Six arms of a spraying drone are clamped between two plates, and this is the upper one. Under its middle lies a power board whose eight plugs, all within 51 mm of the centre, are fitted by hand from above.

From the plate's centre, x right, y to the nose:
- arms at 0, 60 ... 300 degrees, 64 mm wide, each with M4 screws 94 and 128 mm out and 21 mm either side of its line; the lower plate is 44 mm below
- 150 N of lift on each arm, 815 mm out
- four M3 posts for a deck, 75 mm out at 60, 120, 240 and 300 degrees
- grommets for 12 to 12.2 mm holes, 84 mm out at 150 and 210 degrees
- a lamp lead with a 7.1 × 3.8 mm plug, rising at (24, −129)
- three 28 × 44 mm modules stuck on top, 112 mm out at 30, 90 and 210 degrees
- room inside a twelve-sided canopy: 274 mm across flats

Needed: 300 a year, in damp, dusty air.

A ring does the work here: the arms load the plate between 94 mm and its edge, and the middle has to be open for hands and plugs. I make it twelve-sided, 272 mm across flats, which leaves 1 mm to the canopy all round. The opening is 132 mm across flats, well clear of the plugs and still 9 mm inside the deck posts' centres.

The arm's moment at its outer screws, 150 N × 687 mm = 103 N m, becomes a 2.2 kN push or pull in each plate. In 3 mm aluminium 6061-T6 over the arm's width that is about 13 MPa.

Laser cutting suits a flat ring with 30 round holes. The lamp's lead gets a 12 mm wide notch in the tail edge instead of a hole, so it can be laid in from the side and its plug passes freely. Corners are rounded to 6 mm.

The part in build123d (millimetres):

```python
"""Top plate."""

import math
from build123d import *

ARM_ANGLES = [0, 60, 120, 180, 240, 300]
CLEAR = {3: 3.4, 4: 4.5, 5: 5.5}  # clearance holes
PLATE_T = 3
TOP_A = 136
OPENING_A = 66
ROOT_BOLTS = [(x, y) for x in (94, 128) for y in (-21, 21)]
DECK_POST_R = 75
DECK_POST_ANGLES = (60, 120, 240, 300)
CABLE_HOLE_R, CABLE_HOLE_ANGLES, CABLE_HOLE_D = 84, (150, 210), 12.1  # the grommets ask for 12 to 12.2
STATUS_HOLE = (30, -8, 4)
STATUS_NOTCH = 12


def polar(r, angle, *z):
    return (r * math.cos(math.radians(angle)), r * math.sin(math.radians(angle)), *z)


def on_arms(points):
    return [tuple(Vector(p).rotate(Axis.Z, a))[:2] for a in ARM_ANGLES for p in points]


DECK_POSTS = [polar(DECK_POST_R, a) for a in DECK_POST_ANGLES]
CABLE_HOLES = [polar(CABLE_HOLE_R, a) for a in CABLE_HOLE_ANGLES]

with BuildPart() as plate:
    with BuildSketch() as flat:
        RegularPolygon(TOP_A, 12, major_radius=False, rotation=15)
        RegularPolygon(OPENING_A, 12, major_radius=False, rotation=15, mode=Mode.SUBTRACT)
        fillet(flat.vertices(), 6)
        with Locations((STATUS_HOLE[0] - STATUS_NOTCH / 2, -TOP_A)):
            SlotCenterToCenter(STATUS_NOTCH, STATUS_NOTCH, rotation=90, mode=Mode.SUBTRACT)
        for places, d in ((on_arms(ROOT_BOLTS), CLEAR[4]), (DECK_POSTS, CLEAR[3]), (CABLE_HOLES, CABLE_HOLE_D)):
            with Locations(*places):
                Circle(d / 2, mode=Mode.SUBTRACT)
    extrude(amount=PLATE_T)

result = plate.part
```
